This cover keeps weather and knocks off the valves and plugs on the back of an inspection robot. 100 a year.

Datum: axis of the camera column, top of the deck.
- Column: 150 diameter, on a 244 pedestal, top 179 up. Both stay in place while the cover slides off backwards.
- Deck opening: 368 wide, ending 345 behind.
- Walls close the cover 148 ahead and 358 behind.
- Gas bottle: 76 diameter, 90 to the right, 185 behind, top 163 up.
- Cameras swing down to 246 up.
- On top: two aerials with M20 stems, ±133 across, 310 behind; a closing plate's M4 screws, ±87 across, 35 and 105 ahead; M4 joining screws, ±101 across, 126 ahead.
- On each side, 70 ahead and 72 up: an M20 stem, one with a 0.6 kg loudspeaker.
- Side hatches: 200 × 120, centred 230 behind and 75 up, M4 screws at ±90 and ±50.

A moulded cover would need a large tool for 100 pieces a year. One sheet of 2 mm 5052 aluminium, laser-cut and bent four times, needs none. This alloy bends and welds well, and the hood is welded to its deck and back wall before powder coating.

The hood is 388 wide, so it stands 10 mm outside the deck opening on each side. Its top is 193 up. That leaves 12 mm over the pedestal and 28 over the bottle, and stays under the cameras. The upper edges slope inward from 141 up.

The column decides the main cut: a slot 154 wide, open at the front, which passes it with 2 mm on each side. A separate plate closes the slot later, on four clinch nuts.

Each side has a window of 160 × 90. It leaves a rim 20 and 15 wide under the hatch for the clinch nuts, since 2 mm sheet is too thin for M4 threads.

CAD program (CadQuery, mm):

```python
"""Rear hood, in the robot's frame: the column's axis stands at x = 0, y = 120, the deck's top is at z = 414, and Y runs backward."""

import cadquery as cq

CLEAR = {3: 3.4, 4: 4.5, 5: 5.5, 6: 6.6, 8: 9, 10: 11}
ENTRY = 20  # cable entries, M20 x 1.5
SHELL_T = 2
DECK_Z = 414
HOOD_X, HOOD_TOP_X = 194, 161
REAR_SHOULDER = 555
REAR_TOP = 607
BULKHEAD_Y = -30
HOOD_END_Y = 480
HOOD_SCREW_X = 101
HOOD_SCREW_Y = -6
HATCH, HATCH_AT = (200, 120), (350, 489)
HATCH_SPOTS = [(y, z) for y in (-90, 90) for z in (-50, 50)]
HEAD_SLOT = 154
COLLAR_SPOTS = [(x, y) for x in (-87, 87) for y in (-105, -35)]
VOICE_Y, VOICE_Z = 50, 486
ANTENNA_X = 133
ANTENNA_Y = 430
PAN_Y = 120


def both_sides(corners):
    """The right half of an outline, followed by its mirror image."""
    return [*corners, *((-x, *rest) for x, *rest in reversed(corners))]


CLINCH = {3: (4.2, 6.3, 1.5), 4: (5.4, 7.9, 2)}  # hole, collar, height


def hood_line(bottom, shoulder, top):
    return both_sides([(HOOD_X, bottom), (HOOD_X, shoulder), (HOOD_TOP_X, top)])


length = HOOD_END_Y - BULKHEAD_Y - 2 * SHELL_T
front = cq.Workplane("XZ", origin=(0, BULKHEAD_Y + SHELL_T, 0))

# the bent sheet: inside radius one thickness, outside radius two
cavity = (
    front.polyline(hood_line(DECK_Z - SHELL_T, REAR_SHOULDER, REAR_TOP))
    .close()
    .offset2D(-SHELL_T)
    .extrude(-length)
    .edges("|Y")
    .edges("not <Z")
    .fillet(SHELL_T)
)
part = (
    cq.Workplane("XZ", origin=(0, BULKHEAD_Y + SHELL_T, 0))
    .polyline(hood_line(DECK_Z, REAR_SHOULDER, REAR_TOP))
    .close()
    .extrude(-length)
    .edges("|Y")
    .edges("not <Z")
    .fillet(2 * SHELL_T)
    .cut(cavity)
)

# top: head slot, collars, antennas and screws
part = (
    part.copyWorkplane(cq.Workplane("XY", origin=(0, 0, REAR_TOP)))
    .pushPoints([(0, 0)])
    .slot2D(2 * PAN_Y + HEAD_SLOT, HEAD_SLOT, 90)
    .cutBlind(-SHELL_T)
    .pushPoints([(x, y + PAN_Y) for x, y in COLLAR_SPOTS])
    .circle(CLINCH[4][0] / 2)
    .cutBlind(-SHELL_T)
    .pushPoints([(s * ANTENNA_X, ANTENNA_Y) for s in (-1, 1)])
    .circle((ENTRY + 0.5) / 2)
    .cutBlind(-SHELL_T)
    .pushPoints([(s * HOOD_SCREW_X, HOOD_SCREW_Y) for s in (-1, 1)])
    .circle(CLEAR[4] / 2)
    .cutBlind(-SHELL_T)
)

# both sides: cable entries, hatch studs and hatch openings
window = cq.Sketch().rect(HATCH[0] - 40, HATCH[1] - 30).vertices().fillet(10)
part = (
    part.copyWorkplane(cq.Workplane("YZ"))
    .pushPoints([(VOICE_Y, VOICE_Z)])
    .circle((ENTRY + 0.5) / 2)
    .cutBlind(HOOD_X, both=True)
    .pushPoints([(HATCH_AT[0] + y, HATCH_AT[1] + z) for y, z in HATCH_SPOTS])
    .circle(CLINCH[4][0] / 2)
    .cutBlind(HOOD_X, both=True)
    .pushPoints([HATCH_AT])
    .placeSketch(window)
    .cutBlind(HOOD_X, both=True)
)

result = part
```
